Background: a three-phase transformer core has three upright legs joined by an upper and a lower yoke. This is the leg at either end.

Measured from the leg's centre:
- It carries an alternating flux of 11.3 mWb peak at 60 Hz, at no more than 1.5 T.
- A coil slides over it from above; the coil's bore is 72 x 117 mm.
- The yokes' inner edges lie at ±125 mm and their outer edges at ±195 mm. Their ends are cut at 45 degrees, longest at the outer edge, and step 5 mm to and fro through the stack, so that joints can overlap.
- The yokes are 115 mm thick.
- Core loss counts towards a legal efficiency limit.
- The whole core is varnished and baked after stacking.
- 2,000 a year.

Low loss calls for thin grain-oriented steel with the flux along the grain. I shear 0.23 mm strip lengthwise to the grain and stack about 480 pieces to 115 mm.

The strip is 70 mm wide, 1 mm clear of the coil's bore on each side. With 96% of the stack being steel, the section is 7,730 mm2 and the flux density 0.0113/0.00773 = 1.46 T.

Both ends are cut at 45 degrees, so the flux turns the corner without crossing the grain for long. The outer edge is 390 mm long and the inner edge 250 mm. All strips are alike. They are laid in pairs, shifted 5 mm up and 5 mm down by turns, so each joint is bridged by the next pair, with a lap of 10 mm. One cutting length thus makes the whole leg. It has no holes, which would crowd the flux.

CAD program (build123d, mm):

```python
"""Outer leg."""

from build123d import *

LEG_W = 70
STACK = 115
WINDOW_H = 250
LAP, BOOKS = 10, 23  # the joints lap every two strips; drawn in books of 5 mm
YOKE_OFF = (WINDOW_H + LEG_W) / 2


def packet(outline):
    """A stack of like core strips, shifted to and fro so that each book bridges the joints of the next."""
    with BuildPart() as strips:
        for i in range(BOOKS):
            with BuildSketch(Plane.XZ.offset(STACK * (i / BOOKS - 0.5))):
                Polygon(*outline((-1) ** i * LAP / 2), align=None)
        extrude(amount=STACK / BOOKS)
    return strips.part


half = LEG_W / 2
strip = [(half, -YOKE_OFF - half), (half, YOKE_OFF + half), (-half, YOKE_OFF - half), (-half, half - YOKE_OFF)]

result = packet(lambda shift: [(x, z + shift) for x, z in strip])
```
